Design the fixed half of the chamber door's hinge. Each coater has two, 172 mm apart in height: 80 a year.

Datum is the pin's upright axis at the hinge's mid-height: x toward the chamber, y to the rear, z up. The axis lies in the plane of the door's seal. The chamber's flange shows a side face at x 19, from y 0 to 15, with M5 threads at y 7.5, z ±8.

The door's knuckle is 16 mm across and 32 mm high, centred on the datum, and turns on an 8.03 mm pin that must sit fast in your part. At 140° a flat on the knuckle arrives in the plane x 11, between y 1 and 9, and must be stopped there.

The door's 10 kg, centred 199 mm from the pin, load each hinge sideways with 10 × 9.81 × 199 / 172 = 113 N. One hinge may carry the whole weight.

The knuckle needs support above and below, so the leaf is a fork: a plate 8 mm thick and 72 mm high on the flange, with two lugs 14 mm high. The gap between them is 32.1 mm, which leaves the 32 mm knuckle 0.1 mm in all.

If one hinge takes the door's whole weight, its lower lug sees 98 × 11 / (15 × 14² / 6) = 2.2 MPa where it meets the plate. Strength is no issue; the pin's alignment is. Both lugs are therefore reamed in line to 8 mm, and the 8.03 mm pin is pressed in.

The screws sit between the lugs, where a key can reach them with the door off. Their heads are sunk 5 mm and end flush, because the door's flat comes to rest on this very face at 140°.

Milling from 304 bar suits two deep lugs and a reamed bore at this quantity. The steel needs no coating that the stop would wear away.

The model, in OpenSCAD:

```openscad
// Body leaf.

$fn = 96;

FLANGE_T = 15;
HINGE_OUT = 19;
HINGE_HIGH = 72;
KNUCKLE = 32;
LUG = 14;
LEAF_T = 8;
PIN_D = 8;
CLEAR_M5 = 5.5;
BODY_LEAF_SCREW = 8;

gap = KNUCKLE + 0.1;
nose = 7.5;
eps = 0.01;

module bore(d, z0, z1) {
    translate([0, 0, z0])
        cylinder(d = d, h = z1 - z0);
}

// Counterbored M5 holes through a leaf that lies from x to x + LEAF_T.
module leaf_screws(x, points) {
    for (p = points)
        translate([x, p[0], p[1]])
            rotate([90, 0, 90]) {
                bore(CLEAR_M5, -eps, LEAF_T + eps);
                bore(9.5, -eps, 5);
            }
}

module lug_profile() {
    translate([-nose, -nose])
        offset(r = 3) offset(delta = -3)
            square([2 * nose, nose + FLANGE_T]);
    square([HINGE_OUT, FLANGE_T]);
}

difference() {
    union() {
        translate([HINGE_OUT - LEAF_T, 0, -HINGE_HIGH / 2])
            cube([LEAF_T, FLANGE_T, HINGE_HIGH]);
        for (z = [gap / 2, -gap / 2 - LUG])
            translate([0, 0, z])
                linear_extrude(LUG)
                    lug_profile();
    }
    bore(PIN_D, -HINGE_HIGH / 2, HINGE_HIGH / 2);
    leaf_screws(HINGE_OUT - LEAF_T,
                [for (s = [-1, 1]) [FLANGE_T / 2, s * BODY_LEAF_SCREW]]);
}
```
